The handrail posts of a patient lift are locked at their height by a bought index plunger. It has an M12 x 1.5 thread 20 mm long, a hexagon 14 mm across flats that seats on the outer face, and a 6 mm pin that projects 6 mm beyond the thread and draws back 6 mm when pulled.

Your part holds the plunger on the post's steel collar, which is 40 mm in diameter with a 25 mm bore. Inside are a plastic liner of 24.9 mm and the 22 mm sliding rod with its index holes. From the post's axis, the end of the thread must lie at 12.7 mm, so that the pin enters the rod when released and leaves it when pulled. The collar can be bored to take you. The pin carries 1.6 kN along the post. Coated steel, indoors, 200 a year.

The collar's wall is only 7.5 mm thick, too little for a 20 mm thread. I add a turned boss 20 mm long, tapped M12 x 1.5 right through, so the plunger's whole thread engages and its hexagon seats on the outer face.

The boss starts 12.7 mm from the post's axis, a quarter of a millimetre clear of the liner. The released pin then reaches 4.3 mm into the rod, and the pulled one stands outside it.

An outside diameter of 17.8 mm leaves 2.9 mm of wall round the thread and a full seat under the hexagon. It fits an 18 mm bore in the collar and sits about 7 mm deep there. The post's 1.6 kN presses on that length with 1,600 / (17.8 × 7.3) = 12 MPa, so the weld mainly has to stop the boss from tipping. S355 welds to the collar without special wire.

CAD program (OpenSCAD, mm):

```openscad
// Index boss. Its outer face, where the hexagon seats, is z = 0; its inner end, z = -20, lies 12.7 mm from the post's axis.

$fn = 96;

BOSS_D = 18;
INDEX_THREAD = 20;
BORE_D = 12;

// The corners of one diameter, from the bottom to the top, with both ends broken.
function chamfered(d, z0, z1, c = 0.5) =
    [[d / 2 - c, z0], [d / 2, z0 + c], [d / 2, z1 - c], [d / 2 - c, z1]];

module index_boss() {
    rotate_extrude()
        polygon(concat(
            chamfered(BOSS_D - 0.2, -INDEX_THREAD, 0),
            [[BORE_D / 2, 0], [BORE_D / 2, -INDEX_THREAD]]
        ));
}

index_boss();
```
